Five pivots of a palletizing robot have a headed pin that must be drawn tight from its plain end, so that it clamps the bearings' inner rings. At 60 robots that is 300 of these parts a year, and one design should serve all five. Four pins are 50 mm thick and end 1 mm inside the eye of a link, whose flat face is 100 mm across; a shim fills that millimetre. They have a 10 mm grease hole along the middle, fed from this end. The fifth is a 65 mm shaft in a recess 100 mm across, where 19 mm of depth stays free under a cover; it too ends 1 mm short of the face that the part bears on, the recess's floor, but has no shim and no grease hole. Every pin offers three M8 threads on a 28 mm circle. The pull along the pin is a few kilonewtons.

One disc for all five pivots has to suit the tightest place, the recess of 100 x 19 mm. It is 96 mm across and 12 mm thick, which still covers most of a link's eye face and bridges the bore onto solid metal.

Three M8 screws pull the pin. Their heads sink 8 mm, flush with the face, so they don't stand out under the cover; 4 mm of steel stays under each head.

An M8 thread through the centre takes a grease nipple, which feeds straight into the pin's hole.

The disc is turned from C45 in two chuckings, then drilled, counterbored and tapped. Its underside must be flat, because on the four link pins it bears on the eye and on the shim at once, and the shim sets how hard the bearings are clamped.

The model, in FreeCAD:

```python
"""End plate."""

import math
import FreeCAD as App
import Part
from FreeCAD import Vector

END_PLATE_D, END_PLATE_T, END_CIRCLE = 96, 12, 14
SCREWS = {3: (0.5, 2.5, 3.4, 5.5, 2.5), 4: (0.7, 3.3, 4.5, 7, 3), 6: (1, 5, 6.6, 10, 5), 8: (1.25, 6.8, 9, 13, 6),
          10: (1.5, 8.5, 11, 16, 8), 12: (1.75, 10.2, 13.5, 18, 10), 16: (2, 14, 17.5, 24, 14)}
Z = Vector(0, 0, 1)


def polar(r, angle):
    return r * math.cos(math.radians(angle)), r * math.sin(math.radians(angle))


def circle_of(r, count, start=0):
    return [polar(r, start + 360 * k / count) for k in range(count)]


def on_top(points, z, centre=(0, 0)):
    return [Vector(centre[0] + x, centre[1] + y, z) for x, y in points]


def broken(section):
    """A half section whose third numbers, chamfers, are worked in."""
    points = []
    for k, node in enumerate(section):
        at = Vector(node[0], 0, node[1])
        if len(node) > 2:
            for n in (section[k - 1], section[(k + 1) % len(section)]):
                points.append(at + (Vector(n[0], 0, n[1]) - at).normalize() * node[2])
        else:
            points.append(at)
    return points


def turned(section):
    """The face that a turned piece is revolved from."""
    points = broken(section)
    return Part.Face(Part.makePolygon(points + points[:1]))


def clearance(at, way, m, depth, sunk=0):
    holes = [Part.makeCylinder(SCREWS[m][2] / 2, depth, p, way) for p in at]
    if sunk:
        head = SCREWS[m][3] + (1 if m < 8 else 2)
        holes += [Part.makeCylinder(head / 2, sunk, p, way) for p in at]
    return holes


def tapped(at, way, m, depth):
    return [Part.makeCylinder(m / 2, depth, p, way) for p in at]


END_POINTS = circle_of(END_CIRCLE, 3, 30)
END_PLATE_SECTION = [(0, 0), (END_PLATE_D / 2, 0, 0.5), (END_PLATE_D / 2, END_PLATE_T, 1), (0, END_PLATE_T)]
END_SINK = 8
END_PLATE_HOLES = [clearance(on_top(END_POINTS, END_PLATE_T), -Z, 8, END_PLATE_T, END_SINK),
                   tapped([Z * END_PLATE_T], -Z, 8, END_PLATE_T)]


def lathe_piece(section, *holes):
    piece = turned(section).revolve(Vector(0, 0, 0), Z, 360)
    for group in holes:
        for hole in group:
            piece = piece.cut(hole)
    return piece


result = lathe_piece(END_PLATE_SECTION, *END_PLATE_HOLES)
Part.show(result)
```
